Two round air cylinders lie back to back along a beam, each fixed at its outer end, where it also takes its own push. Their inner ends need a support that keeps them from sagging or being knocked aside, yet lets each cylinder line up with the slide it drives.

From the middle of the beam's top, the common axis lies 25 mm to the front and 24 mm up. The cylinders' bodies end 41 mm to either side, and from there tails 16 mm in diameter reach 17 mm inward. The beam is 30 mm wide and has M5 threads on its centreline, 22 mm to either side. The load is some 2 N of weight for each cylinder. One machine has one such support, and twenty machines are built a year.

The bodies leave 82 mm between them. A block 76 mm long keeps 3 mm free at each end and takes in 14 mm of each tail.

One straight hole of 17.5 mm runs through it for both tails. They have 0.75 mm of play all round, so the block catches a sagging or knocked cylinder but doesn't force it out of line with its slide. One drilling also puts both ends on the same axis.

The block covers the beam's full width and reaches 39 mm to the front of its middle. With a height of 38 mm, 5.25 mm of metal remain in front of the hole and above it. Two M5 screws go down through the block, their heads sunk 8 mm, well behind the hole.

With so little load, aluminium is enough. It is milled from a plain rectangular block and painted.

CAD program (build123d, mm):

```python
"""Tail block."""

from build123d import *

RIGHT, BACK, UP = Vector(1, 0, 0), Vector(0, 1, 0), Vector(0, 0, 1)
LEFT = -RIGHT
DOWN = -UP
ORIGIN = (0, 0, 0)
CUT = Mode.SUBTRACT


def both(v):
    return (-v, v)


def across(width):
    return both(width / 2)


def grid(xs, ys, zs):
    """Every point with one of the given x, y and z; a single number stands for itself."""
    xs, ys, zs = (v if isinstance(v, (tuple, list, range)) else (v,) for v in (xs, ys, zs))
    return [(x, y, z) for x in xs for y in ys for z in zs]


CLEARANCE = {3: 3.4, 4: 4.5, 5: 5.5, 6: 6.6, 8: 9, 10: 11}
COUNTERBORE = {3: 6.5, 4: 8, 5: 9.5, 6: 11, 8: 14, 10: 18}
BEAM_Y = -165
BEAM_W = 30
BEAM_TOP = 1215
PUSH_Y = -190
PUSH_Z = 1239
PUSH_TAIL = 16
TAIL_BLOCK_W, TAIL_SCREW = 76, 22
HOLE_TABLE = []  # every drilled hole and counterbore of the block, for the machine program


def at(point=ORIGIN, z=UP, x=None):
    """A place whose z and x point the given ways."""
    return Plane(point, x_dir=x or (BACK if abs(z.X) > 0.9 else z.cross(RIGHT).cross(z)), z_dir=z).location


def block(x, y, z, mode=Mode.ADD):
    with Locations((min(x), min(y), min(z))):
        Box(*(abs(b - a) for a, b in (x, y, z)), align=(Align.MIN,) * 3, mode=mode)


def rounds(points, way, d, length, mode=Mode.ADD):
    with Locations(*[at(p, way) for p in points]):
        Cylinder(d / 2, length, align=(Align.CENTER, Align.CENTER, Align.MIN), mode=mode)


def drilled(points, way, d, depth, **kind):
    rounds(points, way, d, depth, CUT)
    HOLE_TABLE.extend(dict(at=Vector(p), way=way, d=d, depth=depth, **kind) for p in points)


def clearance(points, way, size, depth, sunk=0):
    """Through holes for screws, counterbored by sunk."""
    drilled(points, way, CLEARANCE[size], depth)
    if sunk:
        drilled(points, way, COUNTERBORE[size], sunk, flat=True)


PUSH_AT = (PUSH_Y - BEAM_Y, PUSH_Z - BEAM_TOP)

front, top = PUSH_AT[0] - 14, PUSH_AT[1] + 14
with BuildPart() as holder:
    block(across(TAIL_BLOCK_W), (front, BEAM_W / 2), (0, top))
    drilled([(TAIL_BLOCK_W / 2, *PUSH_AT)], LEFT, PUSH_TAIL + 1.5, TAIL_BLOCK_W)
    clearance(grid(both(TAIL_SCREW), 0, top), DOWN, 5, top, sunk=8)

result = holder.part
```
